- Floor and both side walls of a flat exhaust box behind a wafer grinder. Wet air comes in by a hose and leaves by a duct, and the water must run to a drain.
- Datum: the duct's centre; x to the right as seen from the machine's front, z up.
- Flat front and back plates, 90 mm apart, are cut to suit this part. A flat lid's underside lies at z 87.
- Duct: Ø150 collar on the back plate, with a Ø146 opening.
- Hose: Ø94 opening in the front plate, at x 313, z 25.
- Drain: pipe of Ø20.9 bore at x -40, 54 mm behind the front plate. Its Ø50 flange seats under the floor at z -92.
- An air hose passes at x -316; stay inside it.
- Suction up to 0.01 bar; deionised water with silicon slurry.
- Quantity: 25 a year.

Water arrives with the air at the right and has to leave by a drain near the duct, so the floor falls to the drain from both sides. It is level only at the flange's seat, from x -70 to -10. From there to the right-hand wall it climbs 55 mm in 377, about 8.3°, so whatever drips from the hose runs toward the drain; this slope passes 14.6 mm below the duct's opening. To the left wall it climbs 5 mm in 238, 1 in 48.

A floor that is level for 380 mm under the duct saves a bend but misses the brief: water stands on it 2 to 3 mm deep, up to 0.1 l, and its silicon settles there. The flange needs its flat seat, so some water and silicon can still stay round the hole. At 3 mm deep that is 16 ml on the seat, 19 ml on the foot of the left slope and 3 ml on that of the right, 0.04 l in all.

The right wall's inner face clears the hose opening by 5 mm. The left wall stands at x -308, 8 mm short of the air hose.

It is one strip of 2 mm 304 sheet, 90 mm wide, with four bends. The floor has no seam along its run, and the welds to the two plates follow its edges. The Ø20.9 drain hole has the pipe's own bore, so no step holds water back.

The suction is slight: on the right slope, the longest flat, it makes 381 × 90 mm × 0.001 MPa = 34 N. The sheet is laser-cut, bent, and passivated after welding.

The part in CadQuery (millimetres):

```python
"""Plenum rim. The duct's centre lies at x 118, z 937 here; y runs back from the front plate."""

import cadquery as cq

SHEET = 2  # the inside bend radius equals the thickness
FRAME_BACK = 1077
REAR = FRAME_BACK + SHEET
PLENUM_X, PLENUM_Z, PLENUM_D = (-190, 485), (845, 1026), 94
# The floor falls from both walls to the drain flange's seat, which is level from x 48 to 108
PLENUM_OUTLINE = [(PLENUM_X[0], 850), (48, PLENUM_Z[0]), (108, PLENUM_Z[0]), (PLENUM_X[1], 900), (PLENUM_X[1], PLENUM_Z[1]), (PLENUM_X[0], PLENUM_Z[1])]
RISER_BORE = 20.9
DRAIN_X = 78
RISER_Y = 1135

top = PLENUM_Z[1] - SHEET
depth = PLENUM_D - 2 * SHEET

# The inside of the rim, open at the top
inside = (
    cq.Workplane("XZ")
    .polyline(PLENUM_OUTLINE)
    .close()
    .offset2D(-SHEET)
    .extrude(-depth)
    .edges("|Y")
    .edges("not >Z")
    .fillet(SHEET)
)

rim = (
    cq.Workplane("XZ")
    .polyline([(PLENUM_X[0], top), *PLENUM_OUTLINE[:4], (PLENUM_X[1], top)])
    .close()
    .extrude(-depth)
    .edges("|Y")
    .edges("not >Z")
    .fillet(2 * SHEET)
    .cut(inside)
)

# Drain hole in the floor
drain = (
    cq.Workplane("XY", origin=(DRAIN_X, RISER_Y - REAR - SHEET, PLENUM_Z[0]))
    .circle(RISER_BORE / 2)
    .extrude(SHEET)
)

result = rim.cut(drain)
```
